Four push buttons on the back of the robot each release one axis brake. Pressed by accident, one lets an arm sink, so a hip, a broom handle laid across or a carton must not be able to do it. A finger must, on purpose.

The buttons stand in a row, 36 mm apart, on a vertical steel plate 4 mm thick. Each has a collar 22 across and stands 7 mm proud. M4 threads through the plate are ours to place, and we have M4 × 20 socket screws. A large power connector ends 38.5 mm to one side of the first button's centre. On the other side the plate's edge is 57 from the last one. The place gets dust and mop water. One guard per robot, 1,000 a year.

A thick plate with a hole for each button does the job in one flat piece. It is laser-cut from 16 mm S235, so every button lies 9 mm deep in its own well. A hip or a broom handle laid across stops on the plate. A carton's square corner does not: pushed straight in, it goes 12/√2 = 8.5 mm deep. In a 15 mm plate it would press on the button by 0.5 mm; in this one it stops 0.5 mm short.

The wells are 24 across. That clears the 22 collar by 1 mm all round and admits a fingertip. Between them stand 12 mm of steel, so pressing one button cannot catch the next.

The outline is 152 × 52 with 8 mm corners. It ends 22 from the outer buttons' centres, well short of the connector and the plate's edge. Below the row it is a little deeper, to take two screws. They sit midway between buttons, clear of the wells. Their 4.5 mm holes are drilled, as they are too small to laser-cut well through so thick a plate. An M4 × 20 screw passes 16 mm of guard and fills the plate's 4 mm of thread. Zinc plating deals with the mop water.

CAD program (CadQuery, mm):

```python
"""Button guard. The origin lies on the steel plate's face, 85 from the first button's centre toward the connector and 10 below the row; y is up, and z points away from the plate."""

import cadquery as cq

CLEAR = {3: 3.4, 4: 4.5, 5: 5.5, 6: 6.6, 8: 9, 10: 11, 12: 13.5, 16: 17.5, 20: 22, 24: 28}

BRAKE_BUTTONS = [(85 + 36 * k, 10) for k in range(4)]
GUARD_T = 16  # a carton's square corner goes 8.5 into a well
GUARD_SCREWS = [(BRAKE_BUTTONS[k][0] + 18, -12) for k in (0, 2)]

x0, x1 = BRAKE_BUTTONS[0][0] - 22, BRAKE_BUTTONS[-1][0] + 22
y0, y1 = -20, 32

result = (
    cq.Workplane("XY")
    .moveTo((x0 + x1) / 2, (y0 + y1) / 2)
    .rect(x1 - x0, y1 - y0)
    .extrude(GUARD_T)
    .edges("|Z")
    .fillet(8)
    # each button lies 9 deep in its own well
    .faces(">Z")
    .workplane(origin=(0, 0, GUARD_T))
    .pushPoints(BRAKE_BUTTONS)
    .hole(24)
    .faces(">Z")
    .workplane(origin=(0, 0, GUARD_T))
    .pushPoints(GUARD_SCREWS)
    .hole(CLEAR[4])
)
```
